A round delivery robot has its base closed by a plate that also carries the upper body. From the centre, with angles from straight ahead: ten pillars with M4 threads support it at radius 236 mm, at ±21, ±78, ±102, ±132 and ±161 degrees. Four body posts with M5 threads stand on it at radius 240 mm, at 0, 90, 180 and 270 degrees, each pressing with up to 260 N. A laser scanner 70 mm across rises through the middle, hung from four M3 screws on a 74 mm square. A 30 mm rubber cable hose must be gripped 214 mm behind the centre. A plastic dish, 511 mm across inside its rim, lies flat on top, with M3 screws at radius 150 mm on the diagonals. One per robot, 150 a year, used indoors.

The worst spot is the back post, midway between two pillars 154 mm apart. 260 N there gives 260 × 154 / 4 = 10 N m. If only the outer 50 mm of the plate carries it, the holes for hose and post leave 20 mm of that strip, and 4 mm aluminium sees about 190 MPa. 5052-H32 yields at about that, which leaves no margin, so the plate must be cut from 6061-T6, which yields at about 275 MPa. The front post has its pillars 169 mm apart but no hose beside it, and makes about 90 MPa. Steel would nearly triple the weight for no need.

A 508 mm disc fits inside the dish's rim with about 1.5 mm to spare all round. The dish must lie flat, so the ten pillar screws are countersunk; an M4 head sinks 2.2 mm into the 4 mm plate.

The scanner's hole is 76 mm, 3 mm clear all round. The hose's hole is 29.5 mm, half a millimetre under the hose, so the rubber holds itself. Scanner and dish screws go into M3 threads in the plate, which saves loose nuts underneath. Everything is one flat laser cut, followed by countersinking and tapping.

The part in build123d (millimetres):

```python
"""Deck."""

import math
from build123d import *

POST_R = 240
SLEEVE_GRIP = 0.5
DECK_T = 4
DECK_R = 254
SPACER_R = 236
SPACER_ANGLES = (21, 78, 102, 132, 161)
RING_SCREW_R = 150
LIDAR_D = 70
LIDAR_POST_PITCH = 74
SLOT_WAY_X = -214
SLOT_WAY_D = 30
CLEAR = {3: 3.4, 4: 4.5, 5: 5.5, 6: 6.6, 8: 9}  # clearance holes
SINK = {3: 6.72, 4: 8.96}  # ISO 10642 heads
UP, DOWN = (Align.CENTER, Align.CENTER, Align.MIN), (Align.CENTER, Align.CENTER, Align.MAX)
SIDES = (-1, 1)


def polar(radius, angles):
    return [(radius * math.cos(math.radians(a)), radius * math.sin(math.radians(a))) for a in angles]


def both_ways(angles):
    return [side * a for side in SIDES for a in angles]


def grid(length, width, x=0.0, y=0.0):
    return [(x + a * length / 2, y + b * width / 2) for a in SIDES for b in SIDES]


SPACER_HOLES = polar(SPACER_R, both_ways(SPACER_ANGLES))
POST_HOLES = polar(POST_R, range(0, 360, 90))
RING_HOLES = polar(RING_SCREW_R, range(45, 360, 90))


def drill(points, d, z=0.0, depth=None):
    """Holes down from a height, through all or to a depth."""
    with Locations(*[(x, y, z) for x, y in points]):
        if depth:
            Cylinder(d / 2, depth, align=DOWN, mode=Mode.SUBTRACT)
        else:
            Hole(d / 2)


def countersink(points, d, z):
    with Locations(*[(x, y, z) for x, y in points]):
        CounterSinkHole(CLEAR[d] / 2, SINK[d] / 2, counter_sink_angle=90)


with BuildPart() as deck:
    Cylinder(DECK_R, DECK_T, align=UP)
    drill([(0, 0)], LIDAR_D + 6)
    drill([(SLOT_WAY_X, 0)], SLOT_WAY_D - SLEEVE_GRIP)
    drill(POST_HOLES, CLEAR[5])
    drill(RING_HOLES + grid(LIDAR_POST_PITCH, LIDAR_POST_PITCH), 3)
    countersink(SPACER_HOLES, 4, DECK_T)

result = deck.part
```
